At the foot of each side of a cabinet's upper case, a rail closes the frame between the front and rear posts, which stand 250 mm apart. Two go into each cabinet, 6,000 a year. Measured from the posts' foot and inner faces, the rail must lie flush with those inner faces and back a 6 mm panel whose near face is 18 mm in. Each post is bored for one 6 x 25 mm dowel, 42 mm up and 9 mm in. Each also has an 8 mm bolt passage rising from its foot, 11 mm in and centred 16 mm beyond the rail's end. It ends in a 15 mm hole for the cam, bored 15.5 mm deep into the post's inner face, 24 mm up and also centred 16 mm beyond the rail's end. The rail carries no shelf weight. Bathroom air is damp.

The space between the posts' inner faces and the panel is 18 mm, so that is the rail's thickness, and it can be glued to the panel over its whole outer face: 250 x 50 mm between the eased edges, or 12,500 mm². That bond stops the rail from turning, which one dowel in each end could not do alone.

A second dowel lower down, say at 10 mm, would not fit. Its hole would go 13.5 mm into the post, and the bolt passage begins at 12 mm.

I make the rail 52 mm high, which leaves 7 mm of wood above the dowel hole. It is oak, sawn to length with the grain along it, so damp air barely changes the spacing of the posts. There is no groove, because the panel passes behind. The long edges have a 1 mm radius.

The part in FreeCAD (millimetres):

```python
"""Bottom rail, along x: y is the height above the posts' foot, and z the distance in from their inner faces."""

import FreeCAD as App
import Part
from FreeCAD import Vector

DEPTH = 330
POST_D = 40
EASE = 1  # radius on the edges that a hand meets; the others are broken in sanding and drawn square
SPAN = DEPTH - 2 * POST_D  # between a front and a rear post
DOWEL_D = 6
DOWEL_DEEP = 13.5
INNER_H, INNER_T = 52, 18  # rails behind the side panels
INNER_DOWELS = [(y, INNER_T / 2) for y in (10, INNER_H - 10)]
BOTTOM_DOWELS = INNER_DOWELS[1:]  # above the cam; this rail bears no load, and its whole face is glued to the panel


def rail_end(end, dowels):
    """The dowel holes in one end (-1 or 1) of the rail, as a list of solids to cut."""
    return [
        Part.makeCylinder(DOWEL_D / 2, DOWEL_DEEP, Vector(end * SPAN / 2, y, z), Vector(-end, 0, 0))
        for y, z in dowels
    ]


rail = Part.makeBox(SPAN, INNER_H, INNER_T, Vector(-SPAN / 2, 0, 0))
long_edges = [e for e in rail.Edges if abs(e.tangentAt(e.FirstParameter).x) > 0.99]
rail = rail.makeFillet(EASE, long_edges)
for end in (-1, 1):
    rail = rail.cut(rail_end(end, BOTTOM_DOWELS))

result = rail
Part.show(result)
```
